Please design the rotating disc of a spring-applied holding brake. Datum is the fixed plate's braking face, positive toward the armature.

The armature presses with 125 N and, when drawn back, stands at +4.2; the disc must then have 0.2 of play in all. The plate is 1.8 thick with a 32.5 bore. A steel hub on the shaft drives the disc: 20 across its square, corners R2, full size from -2.9 to +2.4. The disc slides on it freely, with under 1.5 degrees of backlash. Three posts bound the space at radius 21.1.

The brake must hold 1.3 N m, on dry steel faces. It closes over the hub blind at assembly. 120,000 a year.

Both faces rub, so the torque is 2 x friction x 125 N x mean radius. With the linings at the rim, between radius 17.5 and 20.6, the mean is 19 mm. At a friction of 0.4 that gives 1.9 N m, and 0.28 is still enough for 1.3. The pressure is 125 / 371 = 0.34 MPa.

The disc is a phenolic friction compound, listed as bakelite, pressed hot from a weighed charge, so lining and drive are one piece. Both linings are then faced to 4.0, since that thickness sets the brake's play. The web inside them is 3.4 thick and rubs on nothing.

A boss, 31 across and 2 high, passes through the plate's bore. It stretches the grip on the hub from 2.1 to 3.9 mm. The square is 20.12, which gives about 0.9 degrees of backlash, and a 0.5 lead-in helps it find the hub.

The part in CadQuery (millimetres):

```python
"""Friction disc."""

import math
import cadquery as cq

LONG_DRAFT = 0.6
DISC_T = 4
DISC_D, LINING_BORE, DISC_WEB, DISC_BOSS, DISC_LEAD = 41.4, 35, 3.4, (31, 2), 0.5
HUB_FLATS = 20
HUB_CORNER = 2
HUB_PLAY = 0.12


def lean(height, angle):
    return height * math.tan(math.radians(angle))


def drive_square(flats, z):
    """The square by which the hub drives the disc, with its corners on the x and y axes; they keep their centres at every size."""
    square = cq.Sketch().rect(flats, flats, 45).vertices().fillet(HUB_CORNER + (flats - HUB_FLATS) / 2).reset()
    return square.moved(cq.Location(cq.Vector(0, 0, z)))


stock = 0.0

step, (boss_d, boss_h), hole = (DISC_T - DISC_WEB) / 2, DISC_BOSS, HUB_FLATS + HUB_PLAY
lining = [(LINING_BORE / 2 - step, step), (LINING_BORE / 2 + stock, -stock), (DISC_D / 2 - 0.1, -stock)]
disc = (
    cq.Workplane("XZ")
    .polyline([(0, -boss_h), (boss_d / 2 - 0.2, -boss_h), (boss_d / 2, step), *lining, (DISC_D / 2, DISC_T / 2),
               *[(r, DISC_T - z) for r, z in reversed(lining)], (0, DISC_T - step)])
    .close()
    .revolve(360, (0, 0, 0), (0, 1, 0))
)
squares = [(hole + 2 * lean(abs(z - DISC_T / 2), LONG_DRAFT) + 2 * lead, z) for z, lead in ((-boss_h, DISC_LEAD), (DISC_LEAD - boss_h, 0), (DISC_T / 2, 0), (DISC_T, 0))]
disc = disc.cut(cq.Workplane("XY").placeSketch(*[drive_square(*square) for square in squares]).loft(ruled=True))

result = disc
```
